- One is needed a year, for the stern of a tethered underwater vehicle, on its centre plane.
- It stands between two crossbars, tubes of 25 mm outside diameter that run across the vehicle. Their axes are at y 580, z 40 and at y 469, z -372 (y aft, z up).
- A thruster arm clamps on at y 580, from z -218 to z -182. Its bore is 25 mm. The thruster pushes 130 N up or down, 160 mm ahead of the post.
- A tether cleat clamps on at y 580, from z -15 to z 20, also bored 25 mm. The tether pulls with up to 400 N, aft, sideways or up, 52 mm aft of the post and at z 68.
- Both clamps need straight tube.
- Sea water, 20 m.

Both clamps are bored 25 mm and sit on one upright line, but the lower crossbar lies 111 mm further forward. One bend joins the two. Its corner is at z -250; with a radius of 75 mm the curve starts at z -221, just under the thruster's clamp.

The tube is 6061, 25 x 2 mm. The thruster's moment is 130 x 0.16 = 21 N m. Even if one side of the post took all of it, that is 27 MPa. The tether's pull acts close to the upper crossbar: straight aft it bends the post by about 16 N m, straight up by at most 400 x 0.052 = 21 N m, again 27 MPa. Sideways, 16 N m of bending and up to 21 N m of twist make about 31 MPa. Even added, thruster and tether stay at about half of the 110 MPa at which welded 6061 yields.

Both ends are notched to a 12.5 mm radius across the plane of the bend, since both crossbars run that way. They are trimmed 6.5 mm short of the crossbars' axes, so that no feather edge is left to burn off in welding.

CAD program (CadQuery, mm):

```python
"""Stern post. Here x points aft and y up: they are the brief's y and z."""

import math
import cadquery as cq

TUBE_D, TUBE_WALL, BEND_R = 25, 2, 75
TUBE_R = TUBE_D / 2
NOTCH_TRIM = 6.5  # a notched tube is sawn this far short of the axis that it meets
CAGE_Y = 580
CAGE_BOTTOM = -460
BILGE_RUN = 190
BILGE_RISE = 210
BILGE_L = math.hypot(BILGE_RUN, BILGE_RISE)
STERN_BAR_Z, STERN_FOOT = 40, 165  # the last is measured down the bilge's slope
BEND_TANGENT = BEND_R * math.tan(math.atan2(BILGE_RUN, BILGE_RISE) / 2)  # from the corner to the bend's ends
UP = (0, 0, 1)


def on_bilge(down):
    return (CAGE_Y - BILGE_RUN * down / BILGE_L, CAGE_BOTTOM + BILGE_RISE * (1 - down / BILGE_L))


top = (CAGE_Y, STERN_BAR_Z - NOTCH_TRIM)

path = (
    cq.Workplane("XY")
    .moveTo(*top)
    .lineTo(CAGE_Y, CAGE_BOTTOM + BILGE_RISE + BEND_TANGENT)
    .tangentArcPoint(on_bilge(BEND_TANGENT), relative=False)
    .lineTo(*on_bilge(STERN_FOOT - NOTCH_TRIM))
)

result = (
    cq.Workplane("XZ", origin=(*top, 0))
    .circle(TUBE_R)
    .circle(TUBE_R - TUBE_WALL)
    .sweep(path)
)

for end in ((CAGE_Y, STERN_BAR_Z), on_bilge(STERN_FOOT)):
    notch = (
        cq.Workplane(cq.Plane(origin=(*end, -2 * TUBE_D), xDir=(-1, 0, 0), normal=UP))
        .circle(TUBE_R)
        .extrude(4 * TUBE_D)
    )
    result = result.cut(notch)
```
